Two legs of a hydraulic motion platform share one valve block on the base frame.

Datum: centre of the block's underside, x along the frame, y toward its middle.

- Mounting pad: 210 × 150 mm, M10 threads at x ±72, y −53 and 8 mm.
- On top: two proportional valves, ISO 4401-03, 48 mm wide, side by side.
- Pressure and return mains: G1 fittings, from either end.
- Lines A and B of each valve: G1/2 hose fittings on the outer side.
- One pressure outlet per valve for a pilot hose: G3/8, on the inner side.
- Four M16 × 1.5 needle cartridges, reached from the ends, join each A and B to the return. Their cavities have a 10 mm nose, 31 mm deep.
- Each leg takes 77 L/min. Supply 125 bar; lines up to 181 bar.
- 30 a year, indoors.

All the passages are straight drillings from the faces of one block, 180 × 130 × 130 mm. In 6061-T6 it weighs about 7 kg, against 21 in steel, and drills faster.

Two 25 mm galleries run end to end, pressure 106 mm up and return 54 mm up. Two legs make 5.2 m/s in them. The 7.4 mm wall above the G1 thread sees 12.5 × 33.25/(2 × 7.4) = 28 MPa.

The valves sit at x ±38 mm. A and B leave in front through 14 mm drillings at different heights. From behind, 14 mm drillings cross each gallery and reach the valve's P and T ports. The pressure ones end in the pilot outlets, and the return ones are plugged.

The needle cavities open in the end faces. At each end an 8 mm drilling from the top joins their side ports, and a 6 mm one leads on to the return. Four sunk M10 screws pass right through.

CAD program (build123d, mm):

```python
"""Manifold. Pressure and return galleries run through it; each valve's A and B come out in front, and a pressure outlet for its pilot hose behind."""

from collections import namedtuple
from math import radians, tan
from build123d import *

G18 = (9.73, 0.907, 8.8)
G38 = (16.66, 1.337, 15)
G12 = (20.96, 1.814, 19)
G1 = (33.25, 2.309, 30.5)
OIL_WAY = 14  # drillings from the block's faces to the valves' ports
MANIFOLD = (180, 130, 130)
VALVE_X, VALVE_Y = 38, -20
VALVE_SCREWS = ((-15.5, -20.25), (-16.25, 20.25), (16.25, 20.25), (15.5, -20.25))  # ISO 4401-03
VALVE_PORTS = {"P": (10.4, 1.25), "T": (-10.4, 1.25), "A": (0, -7.55), "B": (0, 9.95)}  # ISO 4401-03
LEVELS, GALLERY_Y, GALLERY_D, FEED_OFFSET = {"P": 106, "T": 54, "A": 102, "B": 42}, 37, 25, 14  # drillings
MANIFOLD_SCREWS, MANIFOLD_SINK = [(x, y) for x in (-72, 72) for y in (-53, 8)], 10.5
LOWERING_Y, CAVITY_THREAD, CAVITY_STEPS, CAVITY_NOSE = -30, 16, (12, 23, 31), 10  # a needle cartridge's cavity, M16x1.5: depths of thread, side port and nose
DOWNPIPE, DOWNPIPE_D, TANK_WAY, TANK_WAY_D = (73, -25), 8, (-22, 72), 6  # from their side ports (x, y) to the return (y, z)
X, Y, Z = Vector(1, 0, 0), Vector(0, 1, 0), Vector(0, 0, 1)
UPWARD = (Align.CENTER, Align.CENTER, Align.MIN)
DOWNWARD = (Align.CENTER, Align.CENTER, Align.MAX)
COARSE = {3: 0.5, 4: 0.7, 5: 0.8, 6: 1, 8: 1.25, 10: 1.5, 12: 1.75, 16: 2}
POINT = 140
POINTED = 25
Drilling = namedtuple("Drilling", "at along d depth thread pitch threaded", defaults=(0, 0, 0))


def tapped(at, along, thread, threaded, depth=None, pitch=None):
    pitch = pitch or COARSE[thread]
    return Drilling(at, along, round(thread - pitch + 0.001, 1), depth or threaded + 3 * pitch, thread, pitch, threaded)


def port(at, along, size, threaded):
    thread, pitch, core = size
    return Drilling(at, along, core, round(threaded + 1.6 * pitch, 1), thread, pitch, threaded)


def drill(holes, angle=POINT):
    """Drills and taps the part that is being built."""
    for hole in holes:
        with Locations(Plane(hole.at, z_dir=hole.along)):
            Cylinder(hole.d / 2, hole.depth, align=UPWARD, mode=Mode.SUBTRACT)
            if hole.thread:
                Cylinder(hole.thread / 2, hole.threaded, align=UPWARD, mode=Mode.SUBTRACT)
            if hole.d <= POINTED:
                with Locations((0, 0, hole.depth)):
                    Cone(hole.d / 2, 0, hole.d / 2 / tan(radians(angle / 2)), align=UPWARD, mode=Mode.SUBTRACT)


def manifold_holes():
    wide, deep, high = MANIFOLD
    holes = [Drilling((x, y, high), -Z, 11, high) for x, y in MANIFOLD_SCREWS]
    for way in (-1, 1):
        for line in "PT":
            mouth = (way * wide / 2, GALLERY_Y, LEVELS[line])
            holes += [port(mouth, X * -way, G1, 22), Drilling(mouth, X * -way, GALLERY_D, wide / 2 + 2)]
        for x, y in VALVE_SCREWS:
            holes.append(tapped((way * VALVE_X + x, VALVE_Y + y, high), -Z, 5, 10))
        for line, (x, y) in VALVE_PORTS.items():
            holes.append(Drilling((way * VALVE_X + x, VALVE_Y + y, high), -Z, 7.5, high - LEVELS[line]))
            if line in "AB":
                mouth = (way * VALVE_X, -deep / 2, LEVELS[line])
                holes += [port(mouth, Y, G12, 17), Drilling(mouth, Y, OIL_WAY, deep / 2 + VALVE_Y + y + 1)]
            else:
                mouth = (way * VALVE_X + (FEED_OFFSET if line == "P" else -FEED_OFFSET), deep / 2, LEVELS[line])
                holes += [port(mouth, -Y, G38, 14.5), Drilling(mouth, -Y, OIL_WAY, deep / 2 - VALVE_Y - y + 1)]
    return holes


MANIFOLD_HOLES, MANIFOLD_WELL = manifold_holes(), 18
CAVITIES = [tapped((s * MANIFOLD[0] / 2, LOWERING_Y, LEVELS[line]), X * -s, CAVITY_THREAD, *CAVITY_STEPS[:2], 1.5) for line in "AB" for s in (-1, 1)]
CAVITY_NOSES = [Drilling(hole.at, hole.along, CAVITY_NOSE, CAVITY_STEPS[2]) for hole in CAVITIES]
DOWNPIPE_PORTS = [port((s * DOWNPIPE[0], DOWNPIPE[1], MANIFOLD[2]), -Z, G18, 10) for s in (-1, 1)]
TANK_WAY_PORTS = [port((s * MANIFOLD[0] / 2, *TANK_WAY), X * -s, G18, 10) for s in (-1, 1)]
LOWERING_HOLES = [*CAVITIES, *DOWNPIPE_PORTS, *TANK_WAY_PORTS,
                  *[Drilling(hole.at, hole.along, TANK_WAY_D, MANIFOLD[0] / 2 - VALVE_X) for hole in CAVITIES],
                  *[Drilling(hole.at, hole.along, DOWNPIPE_D, MANIFOLD[2] - LEVELS["B"]) for hole in DOWNPIPE_PORTS],
                  *[Drilling(hole.at, hole.along, TANK_WAY_D, MANIFOLD[0] / 2 - abs(s * VALVE_X + VALVE_PORTS["T"][0]) + 1) for hole, s in zip(TANK_WAY_PORTS, (-1, 1))]]

with BuildPart() as part:
    Box(*MANIFOLD, align=UPWARD)
    with Locations(*[(x, y, MANIFOLD[2]) for x, y in MANIFOLD_SCREWS]):
        Cylinder(MANIFOLD_WELL / 2, MANIFOLD_SINK, align=DOWNWARD, mode=Mode.SUBTRACT)
    drill(MANIFOLD_HOLES + LOWERING_HOLES + CAVITY_NOSES)

result = part.part
```
